Four of these tyres carry a 40 kg laden robot over floors, kerbs and mud, 160 a year, and they must hold its axles 95 mm above the ground. From the wheel's middle plane, the rim has 127 mm seats that end at ±36 mm against flanges 134 mm across, one of them removable, and a ring of closed-cell foam, 127 mm inside and about 175 outside, fills the space above the rim. A wheel may have to bear half the weight, about 200 N, and 20 Nm of driving torque; on its inner side, a moving belt leaves 42 mm from the middle plane.

The foam bears the weight, so the rubber is a skin with tread. I make it 2 mm thick in natural rubber, open toward the rim, which lets it be stripped off its mould's core and stretched over the foam. It is 77 mm wide.

Flat beads at ±36 mm lie against the flanges and are bonded to the rim. At their radius the 20 Nm is 20 / 0.0635 = 315 N, spread round the whole seat.

The tread has 168 knobs, 5 mm high, in alternating rows of three and four, so that mud finds a way out between them. The outer ones lean with the rounded shoulder. Each tapers from about 13 x 10 mm at its root to 9 x 8.5 at its top, which helps the mould's four tread segments draw off. At 160 a year one compression mould is worth its price.

The model, in FreeCAD:

```python
"""Tyre."""

import math

import FreeCAD as App
import Part
from FreeCAD import Vector

AXLE_Z = 95
TYRE_R, TYRE_W, KNOB_H, KNOB_ROWS, DISH_D, BEAD_D, RING_D, RING_T = AXLE_Z, 77, 5, 24, 116, 127, 134, 2.5
TYRE_WALL = 2

ORIGIN, AXIS_Y, AXIS_Z = Vector(0, 0, 0), Vector(0, 1, 0), Vector(0, 0, 1)


def tyre_body(inset=0.0, crown=TYRE_R - KNOB_H, bore=BEAD_D):
    """Revolves the tyre's section, `inset` inside its skin."""
    bead, side, top = TYRE_W / 2 - RING_T - inset, TYRE_W / 2 - inset, crown - inset

    # shoulder: an arc tangent to the side and to the sloping tread
    r = 13 - inset
    turn = math.atan2(side - 14, 2)
    t = r * math.tan(turn / 2)
    start = Vector(top - 2 - t, 0, side)
    middle = start + Vector(r * math.sin(turn / 2), 0, r * math.cos(turn / 2) - r)
    end = Vector(top - 2 + t * math.cos(turn), 0, side - t * math.sin(turn))

    half = Part.makePolygon([
        Vector(bore / 2, 0, bead),
        Vector(RING_D / 2 + 1, 0, bead),
        Vector(RING_D / 2 + 5, 0, side),
        start,
    ]).Edges
    half.append(Part.Arc(start, middle, end).toShape())
    half.append(Part.makeLine(end, Vector(top, 0, 14)))

    edges = half + [Part.makeLine(Vector(top, 0, 14), Vector(top, 0, -14))]
    edges += [e.mirror(ORIGIN, AXIS_Z) for e in half[::-1]]
    edges.append(Part.makeLine(Vector(bore / 2, 0, -bead), Vector(bore / 2, 0, bead)))
    section = Part.Face(Part.Wire(edges))

    # a quarter pitch round, the seam runs under the knobs and splits no gap between them
    return section.revolve(ORIGIN, AXIS_Z, 360).rotated(ORIGIN, AXIS_Z, 360 / KNOB_ROWS / 4)


def tyre_skin():
    knobs = [(0, TYRE_R - KNOB_H, 0, 0)] + [(0, 89.2, s * 21, s * 6) for s in (1, -1)]
    knobs += [(0.5, TYRE_R - KNOB_H, s * 10, 0) for s in (1, -1)] + [(0.5, 87.3, s * 30.5, s * 24) for s in (1, -1)]

    outlines = []
    for x, (w, h) in ((-2, (15, 11)), (KNOB_H, (9, 8.5))):
        outlines.append(Part.makePolygon([
            Vector(x, -w / 2, -h / 2),
            Vector(x, w / 2, -h / 2),
            Vector(x, w / 2, h / 2),
            Vector(x, -w / 2, h / 2),
            Vector(x, -w / 2, -h / 2),
        ]))
    knob = Part.makeLoft(outlines, True, True)

    placed = []
    for k in range(KNOB_ROWS):
        for row, r, z, lean in knobs:
            spin = App.Placement(ORIGIN, App.Rotation(AXIS_Z, (k + row) * 360 / KNOB_ROWS))
            seat = App.Placement(Vector(r, 0, z), App.Rotation(AXIS_Y, -lean))
            placed.append(knob.transformed((spin * seat).toMatrix()))
    return tyre_body().multiFuse(placed)


result = tyre_skin().cut(tyre_body(TYRE_WALL, bore=DISH_D))
Part.show(result)
```
